A removable microplate magazine stands on two of these feet, which guide its plates out and carry a pawl each. Zero is the plates' centre at bench level; x points outward.

- Guide plates in a throat of 128.4 x 86.2 mm, only within 12.7 mm of their corners.
- Wall: x 64.5 to 68, from height 32.5 up; M3 threads at y 0 and ±37, height 38.
- End bars at y ±47; M3 screws at x 70.8, heights 24.7 and 32.
- Pawl: 16 mm wide, on a 4 mm pin at x 69, height 15.5; its 5 mm tail hangs to height 2, where a cam as wide pushes it in. A 3 mm spring presses it inward at y 5, height 25.5. Its M3 stop screw passes out at height 24, head at x 75.
- Docked, it fits between faces at y ±45, past a 5 mm shaft at x 74.3, height 6, with 9 mm clips beyond y ±44. The dock's lock slides its lips in at heights 17 to 19, from x 72.5 outward; they reach in to y ±27.
- Load: 25 N on the pawl. Standing full, centre of mass 232 mm up, it bears an 8 degree tilt.
- 1,600 a year.

Throat, pawl pin and wall seat must agree closely, so one block of 6061 carries all three. It is milled from bar in two set-ups on a four-axis machine, and both ears are reamed in one pass so that the pin runs true.

Two pads and two lugs form the throat, near the plate's corners only, and clear its bowed sides. The wall stands on a ledge and is screwed through the 7 mm behind it. A pocket takes the pawl with 0.4 mm at each side and leaves a 2.5 mm skin, which seats the spring and stops the screw's head.

A runner continues below each ear. The pair bears out to y ±41.8, so the full magazine stands to atan(41.8/232) = 10 degrees. The tail hangs between them in a 7 mm slot, too narrow for a fingertip. Their tapered ends lead the magazine into the dock. The runners stop at x 71.3, 0.5 mm short of the shaft, and are cut back further at its clips.

The part in CadQuery (millimetres):

```python
"""Foot block. Pads and lugs form the throat, which guides the ANSI/SLAS plate within 12.7 of its corners and clears its bowed sides; two ears carry the pawl's pin.
A runner under each ear stands on the bench, guards the pawl's tail, and leads the magazine in between the bridges.
Heights here are 160 more than in the brief: the runners' soles lie at z = 160."""

import math
import cadquery as cq

TIGHT = 0.02  # the hole for the pressed pawl pin is this much under size
NEST = (128.6, 86.2)
BRIDGE_T = 10
BRIDGE_OFF = 50
PAWL_X = 69
PAWL_Z = 175.5
PAWL_W = 16
PAWL_PIN = 4
SPRING_X = 66.1
SPRING_Y = 5
SPRING_Z = 185.5
SPRING_L = 7.7
PAWL_SCREW_Z = 184
PAWL_WAIST = 171.5
TAIL_SLOT = 7
WALL_X = 68
WALL_Z = 192.5
FOOT_W = 75
FOOT_IN = 65
FOOT_L = 47
FOOT_Z = 181
FOOT_TOP = 206
FOOT_SKIN = 72.5
BAR_T = 6
THROAT_X = 64.2
THROAT_Y = NEST[1] / 2
THROAT_PAD = (30.5, 38.5)
LUG_X = 57
PAWL_EARS = (10.2, 20)
PAWL_EAR_Z = 171.5
THROAT_LEAD = FOOT_IN - THROAT_X
SOLE_Z, RUNNER_X, RUNNER_Y, RUNNER_LEAD, CLIP_RELIEF = 160, 71.3, BRIDGE_OFF - BRIDGE_T / 2 - 0.2, (3, 6), (69.3, 42)


def block(x0, x1, y0, y1, z0, z1):
    return cq.Workplane(origin=(x0, y0, z0)).box(x1 - x0, y1 - y0, z1 - z0, centered=False)


def paired(points):
    """The corners of one half, followed by their mirror images."""
    return [*points, *[(-p[0], *p[1:]) for p in reversed(points)]]


def pocket(x0, x1, z0, z1):
    """Room for the pawl, with rounded corners."""
    return (
        cq.Workplane("YZ", origin=(x0, 0, (z0 + z1) / 2))
        .rect(PAWL_W + 0.8, z1 - z0)
        .extrude(x1 - x0)
        .edges("|X")
        .fillet(2.1)
    )


CLEARANCE = {3: 3.4}

(inner, outer), lead = PAWL_EARS, THROAT_LEAD
# corners (y, z) or (y, z, radius)
guard = [(inner, PAWL_WAIST - 1.5, 2.1), (TAIL_SLOT / 2, PAWL_WAIST - 1.5, 0.5), (TAIL_SLOT / 2, SOLE_Z, 1)]
ears = [(inner, FOOT_Z, 2.1), *guard, (RUNNER_Y - RUNNER_LEAD[0], SOLE_Z), (RUNNER_Y, SOLE_Z + RUNNER_LEAD[1], 2), (RUNNER_Y, PAWL_EAR_Z, 0.5),
        (outer, PAWL_EAR_Z, 2.1), (outer, FOOT_Z, 2.1)]
lug = [(FOOT_L, FOOT_Z), (FOOT_L, WALL_Z), (THROAT_Y + lead, WALL_Z), (THROAT_Y, WALL_Z - 1.5), (THROAT_Y, FOOT_Z + 4), (THROAT_Y + 1.5, FOOT_Z)]
pad = [(FOOT_IN, FOOT_Z), (THROAT_X, FOOT_Z + lead), (THROAT_X, WALL_Z - lead), (FOOT_IN, WALL_Z)]

foot = (
    cq.Workplane("YZ", origin=(FOOT_IN, 0, 0))
    .polyline([p[:2] for p in paired([*ears, (FOOT_L, FOOT_Z), (FOOT_L, FOOT_TOP)])])
    .close()
    .extrude(FOOT_W - FOOT_IN)
)
for y, z, radius in (p for p in ears if len(p) > 2):
    foot = (
        foot.edges("|X")
        .filter(lambda e: math.hypot(abs(e.Center().y) - y, e.Center().z - z) < 0.01)
        .fillet(radius)
    )
foot = foot.cut(block(FOOT_IN, WALL_X, -FOOT_L, FOOT_L, WALL_Z, FOOT_TOP))
foot = foot.cut(block(RUNNER_X, FOOT_W, -FOOT_L, FOOT_L, SOLE_Z, PAWL_EAR_Z))

throat_pad = (
    cq.Workplane("XZ", origin=(0, THROAT_PAD[1], 0))
    .polyline(pad)
    .close()
    .extrude(THROAT_PAD[1] - THROAT_PAD[0])
)
clip_room = block(CLIP_RELIEF[0], FOOT_W, CLIP_RELIEF[1], FOOT_L, SOLE_Z, PAWL_EAR_Z)  # room for the camshaft's clip
throat_lug = cq.Workplane("YZ", origin=(LUG_X, 0, 0)).polyline(lug).close().extrude(FOOT_IN - LUG_X)
foot = foot.union(throat_pad).union(throat_pad.mirror("XZ"))
foot = foot.cut(clip_room).cut(clip_room.mirror("XZ"))
foot = foot.union(throat_lug).union(throat_lug.mirror("XZ"))

foot = foot.cut(pocket(LUG_X, WALL_X, FOOT_Z - 5, WALL_Z + 5))
foot = foot.cut(pocket(WALL_X, FOOT_SKIN, FOOT_Z - 5, WALL_Z + 0.6))

spring_seat = (
    cq.Workplane("YZ", origin=(FOOT_SKIN, SPRING_Y, SPRING_Z))
    .circle(3.2 / 2)
    .extrude(SPRING_X + SPRING_L - FOOT_SKIN)
)
screw_slot = (  # way for the stop screw
    cq.Workplane("YZ", origin=(FOOT_SKIN, 0, FOOT_Z))
    .slot2D(2 * (PAWL_SCREW_Z - FOOT_Z) + CLEARANCE[3], CLEARANCE[3], 90)
    .extrude(FOOT_W - FOOT_SKIN)
)
pin_hole = (
    cq.Workplane("XZ", origin=(PAWL_X, outer, PAWL_Z))
    .circle((PAWL_PIN - TIGHT) / 2)
    .extrude(2 * outer)
)
foot = foot.cut(spring_seat).cut(screw_slot).cut(pin_hole)

wall_screws = (
    cq.Workplane("YZ", origin=(WALL_X, 0, 0))
    .pushPoints([(y, 198) for y in (-37, 0, 37)])
    .circle(CLEARANCE[3] / 2)
    .extrude(FOOT_W - WALL_X)
)
bar_screws = (
    cq.Workplane("XZ", origin=(0, FOOT_L, 0))
    .pushPoints([(70.8, z) for z in (184.7, 192)])
    .circle(3 / 2)
    .extrude(12 - BAR_T + 2.5)
)
foot = foot.cut(wall_screws).cut(bar_screws).cut(bar_screws.mirror("XZ"))

result = foot
```
